One plate on each side of a small robot joins a sprung wheel drive into a unit that goes into the frame from the side. Measured from the floor, the vertical line through the axle and the frame's mounting face, it meets four M5 frame nuts (±72 mm, 45 and 190 high) round an opening 126 wide, up to 199 high, that it must cover, a crossbar's two M5 threads (±30, 187.5 high) on its inner face, and two 12 mm posts with M6 ends (±48, 13.5 inboard) standing 23 high. A 60 mm square boss centred 75 high passes through it and travels 18 down and 12 up, with a shield, 96 wide beside the boss and with a tongue 68 wide above and below it, sliding 0.5 to 2.5 inboard of the mounting face, past the posts' feet; at full bump the springs lift crossbar and posts with 168 N, in damp ammonia air, and 40 are needed a year.

The posts need a level seat and the frame's face is upright, so I fold a foot. One piece of 3 mm S235, laser-cut, bent once and zinc plated, does both.

The upright part is 164 mm wide and reaches 207 mm high, which laps the frame's opening at the top and, from 32 mm up, on both sides. Below that it is 124 mm wide, so that foot and bend pass through the opening, and the steel alone would leave a slit 1 mm wide and 10 mm high open on each side. I close both slits with a bead of neutral-curing silicone, which doesn't attack the zinc, once the drive is in and before its wheel goes on. The bead is laid from outside, in the corner between the plate's edge and the frame's sheet, and isn't pressed through the slit, because the block with the boss slides only 1 mm behind the sheet. It must be cut before the drive comes out, and laid anew when the drive goes back. A window 62 mm wide, open at the bottom, lets the boss through with 1 mm a side. It ends at 120 mm, 3 mm above the boss at full bump.

The shield's tongue must slide past the foot, so a 69 mm notch sets the foot back there, 0.7 mm behind the tongue. The shield's 96 mm part needs no notch: with the boss 18 mm down its lower edge is still 28 mm high, and the bend ends at 26 mm. That leaves two legs 27.5 mm wide at the bend. If they alone took the springs' 168 N, each would carry 84 N at a 15 mm lever: 1260 N mm over a section modulus of 41 mm³ is 31 MPa. All holes have clearance, so the posts can settle while the drive slides.

CAD program (build123d, mm):

```python
"""Drive plate. Drawn for the left side: x = 0 is the vertical line through the axle, z = 0 is the floor, and y runs outward from the robot's middle, so the frame's mounting face lies at y = 167.5.
It makes one unit of drive and suspension, whose posts are tightened on the bench while the carrier, the block with the boss, slides on them."""

from build123d import *

SIDES = (1, -1)  # left, right; or front, rear
CLEAR = {3: 3.4, 4: 4.5, 5: 5.5, 6: 6.6, 8: 9, 10: 10.5}  # clearance holes, ISO 273
STEEL = 3
ARCH_Y = 166
ARCH_T = 1.5
WHEEL_D = 150
AXLE_Z = WHEEL_D / 2
CARRIER_Y = 143
CARRIER_L = 124
CARRIER_H = 60
CARRIER_T = 22
POST_X = 48
POST_Y = CARRIER_Y + CARRIER_T / 2
BUMP, DROOP = 12, 18  # the foot of a 1:10 ramp asks for 10 of droop
BUSH_T = 1
SPRING_L = 63.5
SPRING_SEAT_T = 1.5
SHIM_T = 1.5
STOP_SHORT = 3
SPRING_Z = AXLE_Z + CARRIER_H / 2 + BUSH_T + SPRING_SEAT_T
POST_Z, BRIDGE_Z = AXLE_Z - CARRIER_H / 2 - BUSH_T - DROOP - STOP_SHORT, SPRING_Z + SPRING_L + SHIM_T
BRIDGE_SCREW_X = 30
BRIDGE_SCREW_Z = 15
DRIVE_PLATE_Y, DRIVE_PLATE_W, DRIVE_PLATE_TOP, DRIVE_FOOT_Y = ARCH_Y + ARCH_T, 164, 207, CARRIER_Y - 2
DRIVE_SCREW_X, DRIVE_SCREW_Z = 72, (45, 190)
SHIELD_W = 68
BOSS_ROOM = BUMP + 3
HIGH = (Align.CENTER, Align.CENTER, Align.MAX)


def facing(way, at=(0, 0, 0)):
    """A plane at a point, whose z points the given way; on upright faces its y points up."""
    normal = {"+x": (1, 0, 0), "-x": (-1, 0, 0), "+y": (0, 1, 0), "-y": (0, -1, 0), "+z": (0, 0, 1), "-z": (0, 0, -1)}[way]
    return Plane(at, x_dir=(-normal[1], normal[0], 0) if way[1] != "z" else (1, 0, 0), z_dir=normal)


def holes(plane, spots, d, depth):
    """Holes that go from a face into the piece."""
    with BuildPart(mode=Mode.PRIVATE) as drills:
        with Locations(plane), Locations(*spots):
            Cylinder(d / 2, depth, align=HIGH)
    return drills.part


def bent(path, t, radius=None):
    """The section of a bent sheet of thickness t about a middle line, with the inside radius at each bend."""
    radius, points = radius or t, [Vector(*p) for p in path]
    ways = [(b - a).normalized() for a, b in zip(points, points[1:])]
    across = [Vector(-w.Y, w.X) for w in ways]
    mitres = [across[0], *((a + b) / (1 + a.dot(b)) for a, b in zip(across, across[1:])), across[-1]]
    left, right = ([p + m * s * t / 2 for p, m in zip(points, mitres)] for s in SIDES)
    with BuildSketch(mode=Mode.PRIVATE) as section:
        Polygon(*right, *left[::-1], align=None)
        for k in range(1, len(points) - 1):
            inside, outside = (left[k], right[k]) if ways[k - 1].cross(ways[k]).Z > 0 else (right[k], left[k])
            fillet(section.vertices().sort_by_distance(outside)[0], radius + t)
            fillet(section.vertices().sort_by_distance(inside)[0], radius)
    return section.sketch


def zone(x=(-400, 400), y=(-400, 400), z=(0, 1400)):
    """A box between limits, to cut a piece from a larger body."""
    return Solid.make_box(x[1] - x[0], y[1] - y[0], z[1] - z[0], Plane((x[0], y[0], z[0])))


DRIVE_SCREWS = [(s * DRIVE_SCREW_X, z) for s in SIDES for z in DRIVE_SCREW_Z]
BRIDGE_SCREWS = [(s * BRIDGE_SCREW_X, BRIDGE_SCREW_Z) for s in SIDES]

y, z, face = DRIVE_PLATE_Y + STEEL / 2, POST_Z - STEEL / 2, facing("+y", (0, DRIVE_PLATE_Y + STEEL, 0))
with BuildPart() as plate:
    with BuildSketch(Plane.YZ):
        add(bent([(DRIVE_FOOT_Y, z), (y, z), (y, DRIVE_PLATE_TOP)], STEEL))
    extrude(amount=CARRIER_L / 2, both=True)  # passes through the frame's opening with 1 mm a side, which sealant closes at fitting
    with BuildSketch(face), Locations((0, DRIVE_PLATE_TOP)):
        RectangleRounded(DRIVE_PLATE_W, DRIVE_PLATE_TOP - POST_Z - 3 * STEEL, 5, align=(Align.CENTER, Align.MAX))
    extrude(amount=-STEEL)
    add(zone((-CARRIER_H / 2 - 1, CARRIER_H / 2 + 1), (DRIVE_PLATE_Y, 400), (0, AXLE_Z + CARRIER_H / 2 + BOSS_ROOM)), mode=Mode.SUBTRACT)  # for the boss
    add(zone((-SHIELD_W / 2 - 0.5, SHIELD_W / 2 + 0.5), (DRIVE_PLATE_Y - STEEL - 0.2, 400), (0, POST_Z + STEEL + 0.2)), mode=Mode.SUBTRACT)  # for the shield's tongue
    add(holes(face, DRIVE_SCREWS + [(u, BRIDGE_Z + v) for u, v in BRIDGE_SCREWS], CLEAR[5], STEEL), mode=Mode.SUBTRACT)
    add(holes(Plane.XY.offset(POST_Z), [(s * POST_X, POST_Y) for s in SIDES], CLEAR[6], STEEL), mode=Mode.SUBTRACT)

result = plate.part
```
